A transformer's disc winding needs a terminal brought out from its sixth turn, where the extension ends and the delta part begins; it carries 39.7 A to a jumper with an M6 ring lug, 13 mm wide. Taking the turn's outer surface and the disc's face as datum, the turn is an aluminium strip 35.7 mm wide in a disc 36 mm wide, another disc stands 10 mm beyond the opposite face, the terminal has at least 25 mm beside the disc, and the bolt's centre is 99 mm out from the turn. Thirty-two more paper-covered turns are wound over the joint, up to a rim 45 mm out; just inside the rim the terminal is tied to the disc, 58 mm below the bolt, where it must stand a fitter's 50 N push along the coil; we need 1,350 a year in a 220 °C insulation system.

The tab is an L: a foot across the turn, and a riser up the disc's face to the bolt. It is aluminium 1350, and the strip is aluminium too, so the two can be cold pressure welded. That leaves no bead under the next turns and does not soften the half-hard metal. It is laser cut, bent once and tinned for the bolted joint.

The fitter's push sets the thickness. A section of 25 x 3 mm sees 50 × 58 / (25 × 3² / 6) = 77 MPa, against a proof stress of about 95 MPa. At 2 mm it would be 174 MPa. Current asks for much less: 39.7 / 75 = 0.5 A/mm².

The bend has an inside radius of 3 mm and lies wholly outside the disc, so the turns above the foot lie on a flat. The foot runs 33 mm into the disc and stops 3 mm short of the other face, away from the next disc. Its corners are rounded to 4 mm, so that no point presses into the paper.

The hole is 6.4 mm for M6, 10 mm from the end.

The model, in FreeCAD:

```python
"""Inner shift tab."""

import math

import FreeCAD as App
import Part
from FreeCAD import Vector

TAB_W = 25
TAB_T = 3
TAB_END = 10
TAB_HOLE = 6.4
TAB_CORNER = 4
TAB_FOOT, TAB_BEND = 36, 3  # half hard (H14); the foot is cold pressure welded across one turn, and the bend lies outside the disc
TAB_REACH = {"Start tab": 105, "Inner shift tab": 99, "Middle shift tab": 89, "Outer shift tab": 78, "Rim shift tab": 68, "Finish tab": 61}  # turn to hole


def tab_side(name, end):
    """A tab from its foot to end, seen on its edge. The origin is the bolt's hole."""
    under, over = -TAB_REACH[name], TAB_T - TAB_REACH[name]
    outer = TAB_BEND + TAB_T
    cx, cz = over + TAB_BEND, -TAB_BEND  # centre of the bend
    d = math.sqrt(0.5)

    foot_under = Vector(under, 0, -TAB_FOOT)
    foot_over = Vector(over, 0, -TAB_FOOT)
    inner_foot = Vector(over, 0, cz)
    inner_mid = Vector(cx - TAB_BEND * d, 0, cz + TAB_BEND * d)
    inner_tab = Vector(cx, 0, 0)
    end_low = Vector(end, 0, 0)
    end_high = Vector(end, 0, TAB_T)
    outer_tab = Vector(cx, 0, TAB_T)
    outer_mid = Vector(cx - outer * d, 0, cz + outer * d)
    outer_foot = Vector(under, 0, cz)

    return Part.Face(Part.Wire([
        Part.LineSegment(foot_under, foot_over).toShape(),
        Part.LineSegment(foot_over, inner_foot).toShape(),
        Part.Arc(inner_foot, inner_mid, inner_tab).toShape(),
        Part.LineSegment(inner_tab, end_low).toShape(),
        Part.LineSegment(end_low, end_high).toShape(),
        Part.LineSegment(end_high, outer_tab).toShape(),
        Part.Arc(outer_tab, outer_mid, outer_foot).toShape(),
        Part.LineSegment(outer_foot, foot_under).toShape(),
    ]))


name = "Inner shift tab"

side = tab_side(name, TAB_END)
side.translate(Vector(0, -TAB_W / 2, 0))
tab = side.extrude(Vector(0, TAB_W, 0))

# the corners of both ends are the only edges as long as the tab is thick
corners = [e for e in tab.Edges if abs(e.Length - TAB_T) < 1e-4]
tab = tab.makeFillet(TAB_CORNER, corners)

hole = Part.makeCylinder(TAB_HOLE / 2, TAB_T + 2, Vector(0, 0, -1))
result = tab.cut(hole)
Part.show(result)
```
